The electrics bay of an outdoor drone dock has a sheet lid that slopes down to the front at 1°. Each side edge of the lid reaches 10 mm under a level roof beam, and the wedge-shaped gap between them must be closed against damp air and drips.

Measure from the rear face of the bay's front wall. There the gap is 7.6 mm high. It narrows steadily to 4.7 mm at 167.8 mm, and the rear wall stands at 168.8 mm. The beam is lowered on from above and never moves afterwards. Neither sheet is stiff, so the seal must not push hard at one end and leak at the other. Two per dock; 120 a year.

A strip of constant height would be crushed at the narrow end before it sealed the wide one: 10.4 mm foam would lose 55% at the rear. So the seal is itself a wedge.

It is closed-cell EPDM foam, knife-cut from 10 mm sheet, which gives the width of the overlap directly. The profile is 167.8 mm long, 10.4 mm high at the front and 7.2 mm at the rear. Between sheets that hold still it's squeezed by 27% at the front and 35% at the rear, enough to close on both.

The lid as drawn doesn't hold still. It's 1.2 mm aluminium, 1044 mm wide, and held only where it's bent from the front wall. Soft foam, at about 0.025 MPa, pushes on it with 42 N a side. Even if the whole width shared the two seals' 84 N, the rear edge would sink by 84 × 168³ / (8 × 70,000 × 150) = 4.7 mm. The squeeze there is only 2.5 mm, so the seal would lose most of it. Before the beam comes down, each rear corner of the lid must rest on an angle, 30 × 30 × 3 mm and 20 mm wide, screwed to the frame's rear post just ahead of the lid's rear hem.

The length leaves 1 mm to the rear wall. A foam strip on the lid's rear edge fills the lowest 2 mm of that slot, but would leave the 2.7 mm above it open, and a longer wedge would push further into that strip, which it already overlaps by 1 mm. So a 3 mm bead of sealant goes across the wedge's rear end, between strip and beam, just before the rear wall closes on it and presses it into the slot. The rear wall is sealed to the beams with the same sealant anyway. A wedge costs no more than a rectangle, since the knife follows any outline, and the same piece fits both sides. It's glued to the lid, so the beam can come down on it.

The model, in OpenSCAD, which still lacks the angles under the lid's rear corners:

```openscad
// Lid side seal, before it is squeezed. x runs rearward from the dock's centre, so the front wall's rear face is at x = 309.2; y is the height above the ground, z the seal's width.

$fn = 96;

LINING = 1.2;
FRAME_Y = 478;
LIFT_POST_Y = 293;
BEAM_Z = 481;
BULKHEAD_Y = LIFT_POST_Y + 15;
BULKHEAD_TOP = 471;
BAY_BACK = BULKHEAD_Y + LINING;
LID_HALF = 522;  // half the lid's width
LID_FALL = 1;    // its fall to the front, in degrees
LID_GAP = 2;     // the gap between lid and rear wall
EAVES_X = 512;   // the beams' inner edges, from the dock's middle

// The height of the bay's lid.
function lid_top(y) =
    BULKHEAD_TOP + 2 * LINING / cos(LID_FALL) + (y - BULKHEAD_Y - 2 * LINING) * tan(LID_FALL);

front = BAY_BACK;
rear = FRAME_Y - LID_GAP / 2;  // a bead of sealant fills the last 1 mm to the rear wall

module seal() {
    linear_extrude(height = LID_HALF - EAVES_X, center = true)
        polygon([
            [front, lid_top(front) - 0.9],
            [rear, lid_top(rear) - 0.9],
            [rear, BEAM_Z + 1.6],
            [front, BEAM_Z + 1.9]
        ]);
}

seal();
```
